Needed: 600 a year of a cross member for the frame under a robot's load deck. One lies near each end of the deck. Dimensions are from the robot's middle and from the floor.

- It joins two lengthwise deck rails whose inner faces are at y = ±325 mm. The rails are welded steel tube.
- Two posts, 50 mm square, stand at y = ±200 mm. Their faces toward the middle are at x = 425 mm, and they end at a height of 484 mm. The member is fixed to these faces.
- The deck plate rests on it at a height of 496 mm.
- Cables pass below 425 mm; x is free from 380 to 425 mm.
- Load: up to 8 kN downward, at worst all at mid-span between the posts.
- Dry indoor use.

With 8 kN midway between posts 400 mm apart, and the ends taken as hinged, the moment is 0.8 kN m. The room is deeper than it is wide, so a rectangular tube on edge fits: 60 × 30 × 2.5 mm, reaching down to 436 mm.

The weakest place is at mid-span, where a 7 mm hole goes through the lower wall. The stress there is about 150 MPa. S355 leaves a factor of more than two for loads that are set down hard.

The tube is sawn square to 650 mm, so its ends butt against the rails, and its side lies flat on the posts for welding. With both ends welded shut the air inside would have no way out as it heats. The 7 mm hole vents it, and lies underneath, away from the deck. Nothing else needs machining.

The part in FreeCAD (millimetres):

```python
"""Deck beam. Drawn along x, it lies along the robot's y; z = 0 is its top, 496 above the floor."""

import FreeCAD as App
import Part
from FreeCAD import Vector

TUBE_W = 30
TUBE_H = 60
TUBE_WALL = 2.5
DECK_RAIL_Y = 340
BEAM_L = 2 * DECK_RAIL_Y - TUBE_W
VENT_HOLE = 7


def rod(diameter, z0, z1, at=(0, 0)):
    return Part.makeCylinder(diameter / 2, abs(z1 - z0), Vector(*at, min(z0, z1)))


def rounded_bar(length, width, height, radius):
    """It lies along x, centred on the tube's axis, with its long edges rounded."""
    bar = Part.makeBox(length, width, height, Vector(-length / 2, -width / 2, -(TUBE_H + height) / 2))
    long_edges = [e for e in bar.Edges if e.BoundBox.XLength > length / 2]
    return bar.makeFillet(radius, long_edges)


def frame_tube(length):
    """It lies along x, on edge, under z = 0."""
    outside = rounded_bar(length, TUBE_W, TUBE_H, 2 * TUBE_WALL)
    inside = rounded_bar(length, TUBE_W - 2 * TUBE_WALL, TUBE_H - 2 * TUBE_WALL, TUBE_WALL)
    return outside.cut(inside)


beam = frame_tube(BEAM_L)
beam = beam.cut(rod(VENT_HOLE, -TUBE_H, -TUBE_H / 2))

result = beam
Part.show(result)
```
